A plastic vacuum lid of 320 x 230 mm needs a stiff top that closes its channels, up to 28 mm wide between lands, at up to 0.8 bar below ambient and in acid vapour. About the lid's middle, M3 screws come from below at x = ±152, ±108, ±36, y = ±108, at x = 152, y = 0, ±72, and at x = -152, y = ±36, ±72, outside an O-ring of 292 x 193 mm in the plastic. Two line glands at (-122, ±72) stand on the plastic with flanges 42 x 2.5 mm and oblong necks of 30 x 36 mm that must not turn, each with a 2 mm O-ring on its flange, and two handles with M5 threads at 160 mm centres along x, at y = ±105, lift the 2.3 kg lid. Its parking slot leaves 6.3 mm above the plastic. Yearly number: 25.

The plastic below can't stay flat or hold small threads for long, so the cover does both. It is 6061 plate, 6 mm thick, which the slot just allows.

Vacuum over the sealed area presses with 0.292 x 0.193 m x 80 kPa = 4.5 kN, but the lands take it. Across 28 mm, the widest place, the plate sees only 0.75 x 0.08 x (28/6)² = 1.3 MPa. The thickness serves the threads and seats instead: nineteen M3 threads run right through.

Each gland gets a round seat 4 mm deep, 2.5 for the flange and 1.5 for its O-ring, which is squeezed by a quarter. The 2 mm left above traps the flange, and the oblong opening, 0.2 mm larger than the neck all round, keys it.

Handle screws are countersunk from below, and their heads lie just outside the O-ring, so they can't leak. Black anodising only slows the acid vapour, as the film dissolves below about pH 4, and bare aluminium then pits. So the lid must be rinsed and dried after each day's runs, and the cover replaced once it is pitted where an O-ring bears. The threads lie outside the seal.

The part in CadQuery (millimetres):

```python
"""Lid cover."""

import cadquery as cq

CLEAR = {3: 3.4, 4: 4.5, 5: 5.5}
SINK = {3: 6.9, 4: 9.1, 5: 11.4}  # countersinks for ISO 10642 heads
EDGE, SMALL_EDGE = 0.5, 0.3  # edge breaks and lead-ins
LID_L = 320
LID_W = 230
LID_R = 5
COVER_T = 6
TRUNK_Y = 72
CORD_GROOVE_H = 1.5
LID_SCREW_X, LID_SCREW_Y = 152, 108
LID_SCREWS = [*[(LID_SCREW_X, y) for y in (-72, 0, 72)], *[(-LID_SCREW_X, y) for y in (-72, -36, 36, 72)],
              *[(x, s * LID_SCREW_Y) for s in (-1, 1) for x in (-LID_SCREW_X, -108, -36, 36, 108, LID_SCREW_X)]]
HANDLE_Y = -105
HANDLE_SPAN = 160
HANDLES = [(0, HANDLE_Y), (0, -HANDLE_Y)]
HANDLE_SCREWS = [(s * HANDLE_SPAN / 2, y) for _, y in HANDLES for s in (-1, 1)]
GLANDS = [(-122, s * TRUNK_Y) for s in (-1, 1)]
GLAND_NECK, GLAND_PLAY = (30, 36, 12), 0.2  # oblong, which keys it in the cover
GLAND_FLANGE_D = 42
GLAND_FLANGE_T = 2.5


def grown(outline, by):
    """Length, width and corner radius of a rounded rectangle, moved outward."""
    length, width, radius = outline
    return length + 2 * by, width + 2 * by, radius + by


cover = (
    cq.Workplane("XY")
    .box(LID_L, LID_W, COVER_T, centered=(True, True, False))
    .edges("|Z").fillet(LID_R)
    .faces(">Z").edges().chamfer(EDGE)
    .faces("<Z").edges().chamfer(SMALL_EDGE)
    .faces(">Z").workplane(origin=(0, 0, 0))
    .pushPoints(LID_SCREWS).hole(3)
)

neck_l, neck_w, neck_r = grown(GLAND_NECK, GLAND_PLAY)
necks = (
    cq.Workplane("XY")
    .pushPoints(GLANDS)
    .rect(neck_l, neck_w)
    .extrude(COVER_T)
    .edges("|Z").fillet(neck_r)
)
# seats of flange and O-ring
seats = (
    cq.Workplane("XY")
    .pushPoints(GLANDS)
    .circle(GLAND_FLANGE_D / 2 + GLAND_PLAY)
    .extrude(GLAND_FLANGE_T + CORD_GROOVE_H)
)
cover = cover.cut(necks).cut(seats)

cover = (
    cover.faces("<Z").workplane(origin=(0, 0, 0))
    .pushPoints(HANDLE_SCREWS)
    .cskHole(CLEAR[5], SINK[5], 90)
)

result = cover
```
